A treadmill's platform slides sideways, and an inductive switch at each end tells the drive that it has gone too far. Design the piece that holds the switch on the base.

Datum: the middle of the switch's sensing face. x points where the switch looks, z is up. The base tube's vertical face lies at y = -86; it is 60 high, flat for 44, centred on z = 0, with a 5 mm steel wall that may be tapped. The metal target slides along y toward the tube, its near side at x = 2. The switch senses up to 4 mm.

The switch is an M12 x 1 barrel, 50 long, threaded almost throughout, with two thin nuts; together they weigh 34 g. Its gap must be adjustable. There is 100 mm of room behind the sensing face. The base jolts with up to 20 m/s². We need 120 a year.

The switch has to stand 86 out from the tube and keep a 2 mm gap, so a plain angle will do: S235 sheet, 3 thick, laser-cut, folded once and zinc-plated.

The arm is 102 long and 50 wide, with a 12.5 hole 86 from the foot's seat. The barrel passes through and a nut on each side clamps it, so the gap is set on its own thread. Under 20 m/s² the switch pulls with 0.7 N, which bends the arm by less than 0.01 mm.

The foot is folded away from the target and is 38 long. Two 4.5 holes take M4 screws into the tube. They lie 30 apart in height, within the tube's flat 44, and 26 behind the arm's front face, where a key gets in beside the arm.

CAD program (CadQuery, mm):

```python
"""Limit bracket.

The origin lies on the tube's face, level with the arm's front face: at (-20, -86, 0) from the middle of the sensing face. The axes point as in the brief.
"""

import cadquery as cq

SIDES = (-1, 1)
CLEAR = {3: 3.2, 4: 4.5, 5: 5.5, 6: 6.6, 8: 9, 10: 11, 12: 13.5}  # ISO 273
LIMIT_T = 3
LIMIT_REACH = 86
LIMIT_FOOT = 26
LIMIT_SCREWS = 30


def make_limit_bracket():
    foot_end = -LIMIT_FOOT - 12
    top = LIMIT_REACH + 16
    radius = 2 * LIMIT_T
    return (
        cq.Workplane("XY")
        .moveTo(foot_end, 0)
        .lineTo(-radius, 0)
        .tangentArcPoint((0, radius), relative=False)
        .lineTo(0, top)
        .lineTo(-LIMIT_T, top)
        .lineTo(-LIMIT_T, radius)
        .tangentArcPoint((-radius, LIMIT_T), relative=False)
        .lineTo(foot_end, LIMIT_T)
        .close()
        .extrude(LIMIT_SCREWS / 2 + 10, both=True)
        .copyWorkplane(cq.Workplane("XZ"))
        .pushPoints([(-LIMIT_FOOT, s * LIMIT_SCREWS / 2) for s in SIDES])
        .hole(CLEAR[4], LIMIT_T + 1)
        .copyWorkplane(cq.Workplane("YZ"))
        .pushPoints([(LIMIT_REACH, 0)])
        .hole(12.5, LIMIT_T + 1)
    )


result = make_limit_bracket()
```
